This conductor joins the middle pole of a breaker to the middle pole of the contactor straight below it. Please design it for 1,200 a year.

Datum: the M6 hole in the breaker's terminal pad; y up, z forward from the pad's face. The pad is 16.5 wide and 14 high. The breaker's body ends at y = −7. A clear hood closes round the joint; its end wall begins at y = −19.5 and has a slot 10.5 wide. The contactor's mouth is at y = −54. It takes a bar 2 mm thick and up to 9 wide, 13 mm deep, whose front face lies at z = 30.

It carries 42 A continuously and 200 A for two starts of 15 s. In a fault the neighbouring poles push it sideways with 3.3 N/mm. Nearby parts are live, so bare metal is allowed only at the joints.

The two terminals are in line but 30 mm apart in depth, so the bar needs a step. A 2 mm copper strip, cut by laser and folded twice, makes it in one piece without a joint.

The step stands at y = −16, beyond the breaker's body and inside the hood. At the pad the bar is 14 wide, to leave copper round the 6.4 mm hole. It tapers to 9 within the step, because the contactor's clamp takes no more and the hood's slot is only 10.5 wide.

A section of 9 × 2 carries 42 / 18 = 2.3 A/mm². At 200 A it warms about 0.7 K/s, some 20 K over both starts. In a fault the step twists easily, so each end carries its own part of the push. The arm below the step is 41 mm long, to the clamp 3 mm inside the contactor's mouth, and bends edgeways there: 3.3 × 41² / 2 = 2,770 N·mm on 27 mm³, or 103 MPa. The 28 mm step twists the 14 × 2 root of the palm: 3.3 × 28² / 2 = 1,290 N·mm on 17 mm³, or 76 MPa in shear. Soft copper would stay bent, so the strip must be half-hard, with a yield point of at least 180 MPa (104 MPa in shear).

The bar is tinned for its joints, then coated with 0.25 mm of epoxy, except at the palm and the clamped tip.

CAD program (OpenSCAD, mm):

```openscad
// Feeder bar L2.

$fn = 96;

RAIL_H = 7.5;
FOOT_FLOOR = 5.5;  // from a device's back to the rail's face
LUG_HOLE = 6.4;
CONTACTOR_Z = 446;
PAD_Y = 58;
PAD_TOP = 25;
BREAKER_Z = 615;
// 65 A contactor
LARGE_H = 114;
LARGE_CLAMP = 53;
CLAMP_DEPTH = 13;
BAR_W = 9;
BAR_T = 2;
PALM_W = 14;
eps = 0.01;

FEEDER_DROP = BREAKER_Z - PAD_Y - (CONTACTOR_Z + LARGE_H / 2 - CLAMP_DEPTH);
FEEDER_STEP = RAIL_H - FOOT_FLOOR + LARGE_CLAMP - BAR_T / 2 - PAD_TOP;
FEEDER_PATH = [[6.5, BAR_T / 2], [-16, BAR_T / 2], [-16, FEEDER_STEP], [-FEEDER_DROP, FEEDER_STEP]];
FEEDER_TAPER = [9, FEEDER_STEP - 8];

function arc(centre, r, from, to, n = $fn / 4) =
    [for (i = [0 : n]) let (a = from + (to - from) * i / n) centre + r * [cos(a), sin(a)]];

// One face of the folded sheet, s below the middle of its flat runs.
function face(path, t, s) =
    let (r = 1.5 * t)
    concat(
        [path[0] - [0, s]],
        arc(path[1] + [r, r], r + s, 270, 180),
        arc(path[2] - [r, r], r - s, 0, 90),
        [path[3] - [0, s]]
    );

// The section of a sheet t thick whose middle follows path, with square bends of inside radius t.
module folded(path, t) {
    lower = face(path, t, t / 2);
    upper = face(path, t, -t / 2);
    polygon(concat(lower, [for (i = [len(upper) - 1 : -1 : 0]) upper[i]]));
}

// The bar's outline from above: a wide palm that tapers to the bar's width.
module outline() {
    b = PALM_W / 2;
    d = BAR_W / 2;
    low = FEEDER_TAPER[0];
    high = FEEDER_TAPER[1];
    top = FEEDER_STEP + BAR_T;
    polygon([[b, -eps], [b, low], [d, high], [d, top], [-d, top], [-d, high], [-b, low], [-b, -eps]]);
}

difference() {
    intersection() {
        rotate([90, 0, 90])
            linear_extrude(PALM_W + 2, center = true)
                folded(FEEDER_PATH, BAR_T);
        rotate([90, 0, 0])
            linear_extrude(2 * (FEEDER_DROP + eps), center = true)
                outline();
    }
    translate([0, 0, -eps])
        cylinder(d = LUG_HOLE, h = BAR_T + 2 * eps);
}
```
